Each limit switch on our lab stage needs its own small mount so that its trip point can be set by hand. Two per stage, 600 a year.

Datum: bench level, directly under the middle of the switch's sensing face; x along the travel, to the right as one faces the mounting surface, z up, y outward from the mounting surface on the frame. That surface is the floor of a recess 2 mm deep in the frame's side, shared by both mounts and open above and below; it ends at x=−18.25 beside one switch and at x=4.75 beside the other. The switch body is 5.5 x 5.5 x 19 mm, from x=−16.25 to 2.75, its sensing face up at z=12, its back at y=2. Two M2 x 8 screws pass through it at x=−12 and −5.5, z=9.25; a groove in the frame gives their tips 1.2 mm behind y=0. The frame has M2 threads at x=−11.5 and −2, z=4.2, for cap screws with 3.8 mm heads, which must be reachable with the switch in place. Adjustment: 1.5 mm either way in x. Loads are only handling and the cable's pull.

A flat plate does this job. With the switch's back at y=2, it is 2 mm DC01 sheet, laser-cut and blackened, with no bend. That thickness also gives the M2 switch threads four and a half turns below their countersinks, so no loose nuts are needed behind it. They are drilled and tapped in a jig after cutting.

In outline it matches the switch's 19 mm length and runs from z=1 to 12, so it stays off the bench and does not rise past the sensing face. The corners are rounded 1 mm.

Two slots, 2.4 wide with 3 mm between end centres, give 1.5 mm each way about the frame's threads. Two of them keep the switch parallel to the travel while it is slid. The cap heads reach z=6.1 and the switch body starts at 6.5, so both screws can be loosened with the switch mounted.

CAD program (build123d, mm):

```python
"""Switch carrier. Drawn lying flat, from the brief's datum: x is the brief's x, y is its z (up), and z is its y (outward from the frame)."""

import math
from build123d import *

PITCH = {2: 0.4, 2.5: 0.45, 3: 0.5, 4: 0.7}
CLEARANCE = {2: 2.4, 2.5: 2.9, 3: 3.4, 4: 4.5}
DRILL_POINT = 140
MOUTH = 0.2  # countersink of a tapped hole, a side
BASE_THICK = 12
SWITCH_LENGTH = 19
SWITCH_SIDE = 5.5
SWITCH_HOLES = (-12, -5.5)
SWITCH_SCREW = (2, 8)
CARRIER_THICK, CARRIER_FOOT, CARRIER_CORNER = 2, 1, 1  # sunk flush in the frame's side
CARRIER_SLOTS, SLOT_Z, SETTING = (-11.5, -2), 4.2, 1.5  # each limit is set by itself, this far either way
SWITCH_SPAN = (SWITCH_SIDE / 2 - SWITCH_LENGTH, SWITCH_SIDE / 2)
SWITCH_Z = BASE_THICK - SWITCH_SIDE / 2


def point_length(d):
    return d / 2 / math.tan(math.radians(DRILL_POINT / 2))


def pilot_depth(d, depth):
    """A blind tap hole is drilled three pitches deeper than its thread."""
    return depth + 3 * PITCH[d]


class Turned(BasePartObject):
    """A profile of (radius, z) corners, revolved about z."""

    def __init__(self, corners, mode=Mode.ADD):
        with BuildPart(mode=Mode.PRIVATE) as turned:
            with BuildSketch(Plane.XZ):
                with BuildLine():
                    Polyline(*corners, close=True)
                make_face()
            revolve(axis=Axis.Z)
        super().__init__(turned.part, mode=mode)


class TappedHole(Turned):
    """A metric thread at its major diameter, countersunk; a blind one ends in its pilot hole."""

    def __init__(self, d, depth, blind=True, drilled=None):
        r, core, pilot = d / 2, (d - PITCH[d]) / 2, drilled or pilot_depth(d, depth)
        end = [(core, -depth), (core, -pilot), (0, -pilot - point_length(2 * core))] if blind else [(0, -depth)]
        super().__init__([(0, 0), (r + MOUTH, 0), (r, -MOUTH), (r, -depth), *end], Mode.SUBTRACT)


class Span(BaseSketchObject):
    """A rectangle between two pairs of limits, with rounded corners if a radius is given."""

    def __init__(self, u, v, radius=0, mode=Mode.ADD):
        with BuildSketch(mode=Mode.PRIVATE) as span:
            with Locations((sum(u) / 2, sum(v) / 2)):
                Rectangle(abs(u[1] - u[0]), abs(v[1] - v[0]))
            if radius:
                fillet(span.vertices(), radius)
        super().__init__(span.sketch, mode=mode)


with BuildPart() as carrier:
    with BuildSketch():
        Span(SWITCH_SPAN, (CARRIER_FOOT, BASE_THICK), CARRIER_CORNER)
        with Locations(*[(x, SLOT_Z) for x in CARRIER_SLOTS]):
            SlotCenterToCenter(2 * SETTING, CLEARANCE[2], mode=Mode.SUBTRACT)
    extrude(amount=CARRIER_THICK)
    with Locations(*[(x, SWITCH_Z, CARRIER_THICK) for x in SWITCH_HOLES]):
        TappedHole(SWITCH_SCREW[0], CARRIER_THICK, blind=False)

result = carrier.part
```
